Design the end piece that joins a vacuum pump's cooling pipe to the customer's hose. Each pump has two; we build 500 pumps a year.
- Pipe: stainless, 10 mm outside, 7 mm bore, straight at its end. The pump clamps it 12.5 mm behind this piece. The joint must be permanent and watertight.
- Hose side: female G1/4 thread (13.16 mm, pitch 1.337), at least 11 mm of full thread.
- Water at 3 bar, 5 to 25 °C, 2 L/min.
- The hose may pull sideways at the mouth with 200 N.
- The fitter tightens the hose fitting with one spanner and needs to hold this piece with another, so that the pipe isn't twisted.

Turned from 17 mm hexagon bar in 304, the same metal as the pipe, and brazed on. The flats take the second spanner.

The pipe enters a 10.1 mm hole, 7 mm deep; 0.05 mm all round draws the braze in. Behind it the bore narrows to 7 mm, which stops the pipe and carries on its own bore without a step.

The thread is 12 mm deep in a hole drilled to 17, so the tap has room to run out. Over the thread the wall is 1.9 mm at the flats. The pipe end has a round nose, 14 mm across and 3 long, with an even wall of 1.95 mm where the braze begins.

Total length is 28 mm. A 200 N pull at the mouth bends the nose, 25 mm away, with 5 N m: about 25 MPa. The pipe is the weaker part: at the edge of its clamp, 40.5 mm from the mouth, it bears 8.1 N m, about 110 MPa. Annealed 304, as the brazing leaves it, yields at about 205 MPa, so the pipe holds.

The part in build123d (millimetres):

```python
"""Water socket."""

from build123d import *

DOWN = (Align.CENTER, Align.CENTER, Align.MAX)
EDGE = 0.5
PIPE_D = 10
PIPE_WALL = 1.5
SOCKET_AF, SOCKET_L, SOCKET_NOSE, SOCKET_LAP = 17, 28, (14, 3), 7
G14_D = 13.16
G14_CORE = 11.8
G14_DEPTH = 12
G14_DRILLED = 17


def section(*corners):
    """Half section of a turned piece. A corner is (r, z), or (r, z, chamfer or fillet, size)."""
    with BuildSketch(Plane.XZ) as sketch:
        Polygon(*[corner[:2] for corner in corners], align=None)
        for r, z, blend, size in (corner for corner in corners if len(corner) > 2):
            blend(sketch.vertices().sort_by_distance((r, z))[0], size)
    return sketch.sketch


def drill(places, d, depth):
    with Locations(*places):
        Cylinder(d / 2, depth, align=DOWN, mode=Mode.SUBTRACT)


def hexagon(across, z0, z1, mode=Mode.ADD):
    with BuildSketch(Plane.XY.offset(z0)) as outline:
        RegularPolygon(across / 2, 6, major_radius=False)
    extrude(outline.sketch, z1 - z0, mode=mode)


def hex_corners(across, z0, z1):
    """The turned outline that chamfers a hexagon's corners at both ends."""
    land, reach = across / 2 - 0.2, 0.6 * across
    return (land, z0), (reach, z0 + across / 20), (reach, z1 - across / 20), (land, z1)


def socket_section():
    nose, neck = SOCKET_NOSE[0] / 2, SOCKET_NOSE[1]
    return section((0, 0), (nose, 0, chamfer, EDGE), (nose, neck), *hex_corners(SOCKET_AF, neck, SOCKET_L), (0, SOCKET_L))


with BuildPart() as socket:
    hexagon(SOCKET_AF, 0, SOCKET_L)
    revolve(socket_section(), mode=Mode.INTERSECT)
    Hole(PIPE_D / 2 - PIPE_WALL)
    drill([Rot(180, 0, 0)], PIPE_D + 0.1, SOCKET_LAP)
    drill([Pos(0, 0, SOCKET_L)], G14_D, G14_DEPTH)
    drill([Pos(0, 0, SOCKET_L)], G14_CORE, G14_DRILLED)

result = socket.part
```
